An upright shaft carries the driven pulley of an indexing belt and takes its torque from a hollow gearbox output below: up to 790 N m, reversing at every index, with a limit of 1,000 from the motor's amplifier, and up to 1,220 from the motor's brake if the mains fail at full speed. Heights count from the top of the upper bearing. Two 45 x 85 x 19 bearings fill the 75 mm below with their spacers and are fitted from underneath; the pulley's hub, with a 45 mm bore, must stand at +11.5 mm and is gripped by a locking bush up to +40; the belt pulls 5.1 kN sideways at +36, and 5.5 kN under that brake; and the gearbox bore, 45 H7 with a 14 mm keyway, runs from −107 to −257. Twenty are needed a year.

The bearings have to pass over the gearbox end, so everything below the shoulder has one nominal diameter, 45 mm. The bearing seat is 0.01 mm over it for a press fit, and the tail 0.02 mm under it to slide into the gearbox.

Above the shoulder a 52 mm collar, 11.5 mm high, sets the hub's height. The head is a plain 45 mm cylinder, because the locking bush needs no key.

The tail has a keyseat 125 mm long and 5.5 mm deep. Reckoned on the 39.5 mm circle left beside it, the brake's 1,220 N m gives 101 MPa in torsion. The belt then adds 28 MPa of bending at the upper bearing. 42CrMo4, turned and ground on its seats, takes both.

There is no circlip groove: it would be a notch in the path of a reversing torque, so the press fit holds the bearings.

The part in CadQuery (millimetres):

```python
"""Drive shaft. Its tail carries the reversing torque, and so has no circlip groove."""

import cadquery as cq

BEAM = 60
PLATE_T = 20
BELT_Z = 35
PULLEY_T = 33
PULLEY_Z = BELT_Z - PULLEY_T / 2
DISH_DEPTH = 16
HUB_FLANGE = 7
HUB_SINK = 4
HUB_L = 28
HUB_TOP = PULLEY_Z + PULLEY_T - DISH_DEPTH - HUB_SINK + HUB_FLANGE
GRIP_PROUD = 0.5
SHAFT_TOP_D = 45
BEARING_W = 17
SEAT_OVER, TAIL_UNDER = 0.01, 0.02  # shafts are k6 in the bearings; g6 below them, for the gearbox's H7 bore
SHAFT_COLLAR_D = 52
HOUSING_LIP = 4
SPACER_L = 41
HOUSING_Z = -PLATE_T - BEAM
JOURNAL = 2 * BEARING_W + SPACER_L
SHOULDER_Z = HOUSING_Z + HOUSING_LIP + JOURNAL
DRIVE_TAIL = 180
DRIVE_D = 45
DRIVE_TAIL_D = DRIVE_D - TAIL_UNDER
DRIVE_KEY_L = 125
DRIVE_KEY_W = 14
DRIVE_KEYSEAT = 5.5
DRIVE_KEY_END = 5
LEAD = 0.5  # lead-in chamfers

SHAFT_HEAD, HUB_SEAT = HUB_TOP + GRIP_PROUD - SHOULDER_Z, HUB_TOP - HUB_L - SHOULDER_Z


def pulley_shaft(d, tail):
    """Origin at the shoulder on the upper bearing."""
    top, collar, seat, r, end = SHAFT_TOP_D / 2, SHAFT_COLLAR_D / 2, (d + SEAT_OVER) / 2, (d - TAIL_UNDER) / 2, -JOURNAL - tail
    return (
        cq.Workplane("XZ")
        .polyline([(0, end), (r - 2 * LEAD, end), (r, end + 2 * LEAD), (r, -JOURNAL), (seat, -JOURNAL), (seat, 0), (collar, 0),
                   (collar, HUB_SEAT), (top, HUB_SEAT), (top, SHAFT_HEAD - 2 * LEAD), (top - 2 * LEAD, SHAFT_HEAD), (0, SHAFT_HEAD)])
        .close()
        .revolve(360, (0, 0, 0), (0, 1, 0))
    )


DRIVE_KEY_AT = (DRIVE_TAIL_D / 2, 0, DRIVE_KEY_END + DRIVE_KEY_L / 2 - JOURNAL - DRIVE_TAIL)

keyseat = (
    cq.Workplane("YZ", origin=DRIVE_KEY_AT)
    .slot2D(DRIVE_KEY_L, DRIVE_KEY_W, 90)
    .extrude(-DRIVE_KEYSEAT)
)

result = pulley_shaft(DRIVE_D, DRIVE_TAIL).cut(keyseat)
```
